- Ties the riser of a robot arm to a concrete floor. Datum: the arm's upright axis, with x toward the work table.
- The riser is a welded box, 380 mm along x and 300 mm along y, centred on the axis.
- Worst load, when an axis hits its stop: 12 kN m tilting in any direction, and 12 kN m twisting about the axis.
- Room: the table begins at x = 540. A stand lies beyond y = -640, but its top, 780 mm above the floor, reaches in to y = -550. A cable tray lies beyond y = 560. Behind the arm the floor is free.
- Earth leads, each on an M6 screw and on bare metal: at (460, -330), (-20, -490) and (-340, 490). A cable clamp, also M6: at (-660, -100).
- Indoors, dry, with plastic chips about.
- 50 a year.

Tilting sets this plate. I make it 1,200 by 1,050 mm, from x = -700 to 500, with four 22 mm anchor holes 1,080 by 930 mm apart.

Along x, 12 kN m over 1.08 m pulls a pair of anchors with 11.1 kN. The rear pair lies 450 mm behind the riser. If only a strip as wide as the riser, 300 mm, resists, 30 mm of S235 sees 111 MPa. At 20 mm it would see 250 MPa, above the steel's yield of 225 MPa at that thickness.

Twisting loads each anchor with about 4 kN sideways, at a radius of 713 mm.

S235 welds readily to the riser. The outline is plasma-cut with 10 mm corners, and the holes are drilled. The four M6 threads are blind, 14 mm deep, so no screw reaches the concrete. At about 300 kg the plate is too big to tumble, so its edges are broken with a file. It is painted together with the riser, with the three earth threads masked, 20 mm across: paint under a lug could cut off the earth.

The part in build123d (millimetres):

```python
"""Floor plate."""

import math
from collections import namedtuple
from build123d import *

LEAD = 0.5  # lead-in chamfer
PITCH = {3: 0.5, 4: 0.7, 5: 0.8, 6: 1, 8: 1.25, 10: 1.5, 12: 1.75, 16: 2, 20: 2.5, 22: 1, 25: 1.5}
CLEAR = {3: 3.4, 4: 4.5, 5: 5.5, 6: 6.6, 8: 9, 10: 11, 12: 13.5, 16: 17.5, 20: 22}


def point(side, level, spot=(0, 0)):
    """The point at level along the side's axis; spot holds its other two coordinates, in order."""
    xyz = list(spot)
    xyz.insert("XYZ".index(side[1]), level)
    return Vector(*xyz)


def sense(side):
    return 1 if side[0] == "+" else -1


def polar(radius, angle, centre=(0, 0)):
    return centre[0] + radius * math.cos(math.radians(angle)), centre[1] + radius * math.sin(math.radians(angle))


def at(side, level, spot=(0, 0), turn=0):
    """A place on a face that looks toward side: z points out of the face."""
    return Plane(point(side, level, spot), point(side, 0, polar(1, turn)), point(side, sense(side))).location


def grid(wide, high, centre=(0, 0)):
    return [(centre[0] + i * wide / 2, centre[1] + j * high / 2) for i, j in ((-1, -1), (1, -1), (1, 1), (-1, 1))]


Cut = namedtuple("Cut", "kind side level spots d depth through", defaults=(False,))


def machine(*cuts):
    """Takes the features out of the part that is being built."""
    for cut in cuts:
        if cut.kind == "flat":
            add(prism(cut.side, cut.spots, cut.level, cut.level + sense(cut.side) * cut.depth, cut.d), mode=Mode.SUBTRACT)
            continue
        r, deep = cut.d / 2, -cut.depth
        if cut.kind == "face":
            outline = [(0, 0), (r, 0), (r, cut.depth), (0, cut.depth)]
        elif cut.kind == "seat":
            outline = [(0, 0), (r + LEAD, 0), (r, -LEAD), (r, deep), (0, deep)]
        elif cut.kind == "sink":
            outline = [(0, 0), (r, 0), (0, -r)]
        elif cut.kind == "bore" or cut.through:
            outline = [(0, 0), (r, 0), (r, deep), (0, deep)]
        else:
            core, end = drilled(cut)
            outline = [(0, 0), (r, 0), (r, deep), *([(core / 2, deep), (core / 2, -end)] if core < cut.d else []), (0, -end - 0.3 * core)]
        with Locations(*[at(cut.side, cut.level, spot) for spot in cut.spots]):
            add(spun(outline), mode=Mode.SUBTRACT)


def drilled(cut):
    """Size and full depth of the drill that a blind hole starts with."""
    if cut.kind == "tap":
        return round(cut.d - PITCH[cut.d] + 0.001, 1), cut.depth + 2.5 * PITCH[cut.d]
    return (cut.d - (0.2 if cut.d <= 13 else 0.5), cut.depth + 1) if cut.kind == "ream" else (cut.d, cut.depth)


def spun(outline, side="+Z", spot=(0, 0)):
    """An outline of (radius, level) revolved about an axis."""
    with BuildPart() as solid:
        with BuildSketch(Plane(point(side, 0, spot), point(side, 0, (1, 0)), point(side, 0, (1, 0)).cross(point(side, 1)))):
            Polygon(*outline, align=None)
        revolve(axis=Axis(point(side, 0, spot), point(side, 1)))
    return solid.part


def outline_face(side, outline, level, radius=0):
    """A corner with a third number has that radius in place of the common one."""
    corners = [point(side, level, spot[:2]) for spot in outline]
    face = Face(Wire.make_polygon(corners))
    if face.normal_at().dot(point(side, sense(side))) < 0:
        face = Face(Wire.make_polygon(corners[::-1]))
    radii = [spot[2] if len(spot) > 2 else radius for spot in outline]
    for r in sorted(set(radii) - {0}):
        face = face.fillet_2d(r, [v for v in face.vertices() if any(r == size and (Vector(v) - corner).length < 0.001 for size, corner in zip(radii, corners))])
    return face


def prism(side, outline, start, end, radius=0, taper=0, edge=0):
    """An outline with rounded corners, extruded from level start to level end, where its edge may be rounded."""
    way = ("+" if end > start else "-") + side[1]
    with BuildPart() as solid:
        extrude(outline_face(way, outline, start, radius), abs(end - start), taper=taper)
        if edge:
            fillet(solid.faces().sort_by(Axis((0, 0, 0), point(way, sense(way))))[-1].edges(), edge)
    return solid.part


Plate = namedtuple("Plate", "outline thick radius windows cuts", defaults=(0, (), ()))


def holes(kind, spots, d, thick):
    """Holes through a plate that lies on z = 0."""
    return Cut(kind, "+Z", thick, spots, d, thick, True)


def oblong(x0, x1, y0, y1):
    return [(x0, y0), (x1, y0), (x1, y1), (x0, y1)]


FLOOR_THICK = 30
ANCHOR_SPOTS = grid(1080, 930, (-100, 0))
FLOOR_CLIP_TAP = Cut("tap", "+Z", FLOOR_THICK, [(-660, -100)], 6, 14)
FLOOR_EARTH = Cut("tap", "+Z", FLOOR_THICK, [(460, -330), (-20, -490), (-340, 490)], 6, 14)  # for table, stand and tray
FLOOR_PLATE = Plate(oblong(-700, 500, -525, 525), FLOOR_THICK, 10, (), [holes("drill", ANCHOR_SPOTS, CLEAR[20], FLOOR_THICK), FLOOR_CLIP_TAP, FLOOR_EARTH])
plate = FLOOR_PLATE
deburred = True

with BuildPart() as part:
    extrude(outline_face("+Z", plate.outline, 0, plate.radius), plate.thick)
    if deburred:
        chamfer(part.edges().filter_by(Plane.XY), 0.3)
    for outline, radius in plate.windows:
        extrude(outline_face("+Z", outline, 0, radius), plate.thick, mode=Mode.SUBTRACT)
    machine(*plate.cuts)

result = part.part
```
